- Moving plate of a spring-applied brake. Springs push it on a friction disc; a magnet pulls it back 0.15 mm.
- Datum: motor axis and the magnet's pole face.
- Magnet: 66 mm outside, 21 mm bore, coil groove from 18 to 24.5 mm radius.
- Six springs of 62 N on a 57 mm circle, at 30°, 90° and so on.
- Three fixed spacers, 6 mm diameter, on the same circle at 0°, 120° and 240°. They guide the plate and take its torque, up to 4 Nm.
- Three screw heads, 5.5 mm across and 3 mm high, stand on the pole face, on the same circle, at 60°, 180° and 300°.
- Disc: rubs between 42.4 and 50 mm diameter. A 20 mm shaft passes through.
- Inside a sealed motor, dry. Annual quantity 20,000.

The plate closes the magnet's circuit, so it is mild steel and spans both poles: 66 mm outside, 21 mm bore. Flux from the inner pole, 671 mm², has to cross the plate at 18 mm radius. A thickness of 4.8 mm offers 2π × 18 × 4.8 = 543 mm² there, enough to keep the steel from choking the pull.

Three slots of 6.2 mm run on the spacers. They open to the rim, so no thin web is left outside them. The play of 0.2 mm lets the plate slide and costs 0.4° of lost motion. Each spacer takes 4 / 0.0285 / 3 = 47 N. Three slots of 7 mm clear the screw heads.

It is blanked from strip, then ground on both faces, since flatness and thickness set a gap of only 0.15 mm. Blackening only slows rust, and the disc soon wears it away where it rubs. It must come without the usual oil, which would make the brake slip. Without oil it protects little, so the plates stay sealed in bags with desiccant until they are built in.

The part in FreeCAD (millimetres):

```python
"""Armature."""

import math
import FreeCAD as App
import Part
from FreeCAD import Vector

BRAKE_D, BRAKE_BORE, BRAKE_PCD = 66, 21, 57
ARMATURE_T = 4.8
SPACER_SLOT, SCREW_SLOT, SLOT_END_PLAY = 6.2, 7, 0.3
MOUNT_ANGLES = (60, 180, 300)
SPACER_ANGLES = (0, 120, 240)
UP = Vector(0, 0, 1)


def brake_blank(slots):
    """The outside of the armature: a disc with slots (angle, width) that open to its rim."""
    blank = Part.makeCylinder(BRAKE_D / 2, ARMATURE_T)
    for angle, width in slots:
        x = BRAKE_PCD / 2 - SLOT_END_PLAY
        r = width / 2
        sides = Part.makePolygon([
            Vector(x, -r, 0),
            Vector(x + 2 * width, -r, 0),
            Vector(x + 2 * width, r, 0),
            Vector(x, r, 0),
        ])
        end = Part.Arc(Vector(x, r, 0), Vector(x - r, 0, 0), Vector(x, -r, 0)).toShape()
        slot = Part.Face(Part.Wire(sides.Edges + [end])).extrude(UP * ARMATURE_T)
        blank = blank.cut(slot.rotated(Vector(0, 0, 0), UP, angle))
    corners = [
        e for e in blank.Edges
        if abs(e.CenterOfMass.z - ARMATURE_T / 2) < 0.01
        and abs(math.hypot(e.CenterOfMass.x, e.CenterOfMass.y) - BRAKE_D / 2) < 0.01
    ]
    return blank.makeFillet(2, corners)


PLATE_SLOTS = [(angle, SCREW_SLOT) for angle in MOUNT_ANGLES]
ARMATURE_SLOTS = PLATE_SLOTS + [(angle, SPACER_SLOT) for angle in SPACER_ANGLES]

armature = brake_blank(ARMATURE_SLOTS)
armature = armature.cut(Part.makeCylinder(BRAKE_BORE / 2, ARMATURE_T))

result = armature
Part.show(result)
```
